This toothed part tilts a drone's camera shelf from 20 degrees up to 90 down. It is fixed to the shelf's side ear and turns with it. We build 50 a year.

Datum: the tilt axis and the ear's outer face.
- An axle collar of 6.78 mm stands on the axis. M3 screws, 8 mm long, come through the 2 mm ear at 7 mm fore and aft of the axis and 5 above it.
- The servo's pinion has 24 teeth of module 0.8 and stands 38.4 mm straight above the axis. Its teeth lie 2.5 to 7.5 mm from the ear.
- A fixed 3 mm pin stands 18.5 mm above the axis and ends 3 mm from the ear. It should stop the shelf about 2 degrees past each end.
- Two fixed yoke plates, 11 mm fore and aft of the axis, begin 8 mm from the ear. A fixed block between them begins 11 mm from it.

Peak torque is 1.8 N m.

A centre distance of 38.4 mm with a 24-tooth pinion calls for a 72-tooth wheel. Only 110 degrees of it pass the pinion in use, so I keep those and 12.5 degrees more at each end.

At 7 mm thick it overlaps the pinion by 4.5 mm and the stop pin by 4, and clears the yoke plates by 1 and the block by 4. The plates leave no room for a thicker part. The peak tooth force is 1.8/0.0288 = 63 N, about 40 MPa at the root, so 6061 is enough and saves weight over steel.

The stop is an arc slot 4.4 mm wide at radius 18.5. Its ends meet the pin 2 degrees past the range, and 1.8 mm of metal closes each end against a push of 97 N.

A 6.8 mm bore centres the part on the collar. Two M3 threads through the hub let the screws come from inside the ear. The blank is milled and reamed, and the teeth are hobbed from that bore, so they run true to the axle.

The part in FreeCAD (millimetres):

```python
"""Tilt sector. Centred on the axle's collar and screwed to the shelf's ear; it turns between the ear and the yoke plates.

z = 0 is the ear's outer face and z points away from the ear; y is up when the shelf is level."""

import FreeCAD as App
import Part
from FreeCAD import Vector
from math import acos, asin, cos, degrees, pi, radians, sin, sqrt, tan

M3 = 3
MODULE = 0.8
BACKLASH = 0.06
AXLE_D = 6.8
TILT_RANGE, TILT_TEETH, TILT_SECTOR_T, TILT_HUB_R, TILT_SPARE = (-20, 90), 72, 7, 12.5, 12.5  # TILT_SPARE: degrees of teeth past each end
STOP_R = 18.5
STOP_SLOT = 4.4
EAR_SCREWS = [(-7, 5), (7, 5)]


def polar(r, angle):
    return Vector(r * cos(radians(angle)), r * sin(radians(angle)), 0)


def arc(*points):
    return Part.Arc(*points).toShape()


def holes(d, points):
    return [Part.makeCylinder(d / 2, TILT_SECTOR_T, Vector(x, y, 0)) for x, y in points]


def gear(teeth):
    """Involute teeth of 20 degrees, the first on +x."""
    pitch = MODULE * teeth / 2
    base, root, tip = pitch * cos(radians(20)), pitch - 1.25 * MODULE, pitch + MODULE
    involute = lambda r: tan(a := acos(min(base / r, 1))) - a
    half = lambda r: degrees((pi * MODULE / 2 - BACKLASH) / 2 / pitch + involute(pitch) - involute(r))
    edges = []
    for k in range(teeth):
        a = 360 * k / teeth
        rising = [polar(r, a - half(r)) for r in (root, pitch, tip)]
        falling = [polar(r, a + half(r)) for r in (tip, pitch, root)]
        following = polar(root, a + 360 / teeth - half(root))
        edges += [
            arc(*rising),
            Part.LineSegment(rising[-1], falling[0]).toShape(),
            arc(*falling),
            Part.LineSegment(falling[-1], following).toShape(),
        ]
    return Part.Face(Part.Wire(edges))


TILT_ARC = (90 - TILT_RANGE[1], 90 - TILT_RANGE[0])  # the part of the sector that passes under the pinion


def hub_fillet(angle, side, r=3.5):
    """Points of the fillet between the hub and the sector's straight side, from the hub outwards."""
    lean = side * degrees(asin(r / (TILT_HUB_R + r)))
    centre = polar(TILT_HUB_R + r, angle + lean)
    on_hub = polar(TILT_HUB_R, angle + lean)
    on_side = polar(sqrt((TILT_HUB_R + r) ** 2 - r ** 2), angle)
    middle = centre + (on_hub + on_side - centre * 2).normalize() * r
    return [on_hub, middle, on_side]


def tilt_sector_blank():
    tip, start, end = MODULE * (TILT_TEETH / 2 + 1), TILT_ARC[0] - TILT_SPARE, TILT_ARC[1] + TILT_SPARE
    first, last = hub_fillet(start, -1), hub_fillet(end, 1)
    outer = [polar(2 * tip, a) for a in (start, (start + end) / 2, end)]
    edges = [arc(*first)]
    edges += Part.makePolygon([first[-1], *outer, last[-1]]).Edges
    edges += [arc(*reversed(last)), arc(last[0], polar(TILT_HUB_R, (start + end) / 2 + 180), first[0])]
    return Part.Face(Part.Wire(edges))


def stop_slot():
    start, end = TILT_ARC
    middle = sum(TILT_ARC) / 2
    r = STOP_SLOT / 2
    outer = [polar(STOP_R + r, a) for a in (start, middle, end)]
    inner = [polar(STOP_R - r, a) for a in (end, middle, start)]
    return Part.Face(Part.Wire([
        arc(*outer),
        arc(outer[-1], polar(STOP_R, end) + polar(r, end + 90), inner[0]),
        arc(*inner),
        arc(inner[-1], polar(STOP_R, start) + polar(r, start - 90), outer[0]),
    ]))


up = Vector(0, 0, TILT_SECTOR_T)
sector = tilt_sector_blank().extrude(up).common(gear(TILT_TEETH).extrude(up))
sector = sector.cut([stop_slot().extrude(up)] + holes(AXLE_D, [(0, 0)]) + holes(M3, EAR_SCREWS))

result = sector
Part.show(result)
```
